- Sits between a small can motor and its planetary gears. It closes the gear space and keeps the can from turning.
- Datum: the motor's axis, and the end face of the ring gear, which the plate rests on.
- Case: 26.6 mm square inside at this point.
- Acetal planet gears with straight teeth turn 0.1 mm ahead of the datum face, in grease.
- Can: its front is 2 mm behind the datum face. It is 20.4 mm in diameter, with two flats 15.4 mm apart. Its front boss is 6.1 mm in diameter and 1.5 mm long.
- The pinion on the shaft is 5.5 mm in diameter.
- Two case tongues hold the plate down from behind, on the sides away from the flats, from 11.7 mm off the axis outward.
- Torque from the can: 0.02 N m at a stall.
- 100,000 a year.

The can has to be held against 0.02 N m without screws. A 26.3 mm square plate does this, as it cannot turn in the 26.6 mm case. On its back a collar 3 mm high follows the can's outline, flats included. The collar is 0.06 mm tight, so can and plate stay together as one unit during assembly.

The plate is 2 mm thick, which fills the space between ring gear and can. A 6.2 mm hole centres the can's boss and clears the pinion.

The collar's wall is about 1.2 mm. It ends 11.4 mm from the axis on the round sides, and leaves a rim for the two tongues.

The plate is moulded in acetal, which keeps some spring in the collar. The planets may rub on the front face, and they are acetal too, a pair that squeaks and wears when dry. Their straight teeth give no end thrust, so grease is enough, but the front face must get it at assembly. The core forms the collar, and there are no undercuts.

The part in CadQuery (millimetres):

```python
"""Motor plate. Shuts the reducer; its collar grips the can by the flats."""

import cadquery as cq

GAP = 0.1  # play of the can's boss in its hole, on the diameter
GRIP = 0.06  # interference of pieces that are pushed together and then shut in
CORNER_R = 1  # of boards, plates and flanges
TONGUE_T = 1.2
PLATE, PLATE_T, PLATE_COLLAR_H = 26.3, 2, 3
CAN_D = 20.4
CAN_FLATS = 15.4
CAN_BOSS_D = 6.1


def can_section(more=0):
    return (
        cq.Sketch()
        .circle((CAN_D + more) / 2)
        .rect(CAN_FLATS + more, 2 * CAN_D, mode="i")
    )


collar_base = cq.Workplane("XY", origin=(0, 0, PLATE_T))
collar = (
    collar_base.placeSketch(can_section(2 * TONGUE_T))
    .extrude(PLATE_COLLAR_H)
    .cut(cq.Workplane("XY", origin=(0, 0, PLATE_T)).placeSketch(can_section(-GRIP)).extrude(PLATE_COLLAR_H))
)

plate = (
    cq.Workplane("XY")
    .box(PLATE, PLATE, PLATE_T, centered=(True, True, False))
    .edges("|Z")
    .fillet(CORNER_R)
    .faces(">Z")
    .workplane()
    .hole(CAN_BOSS_D + GAP)
    .union(collar)
)

result = plate
```
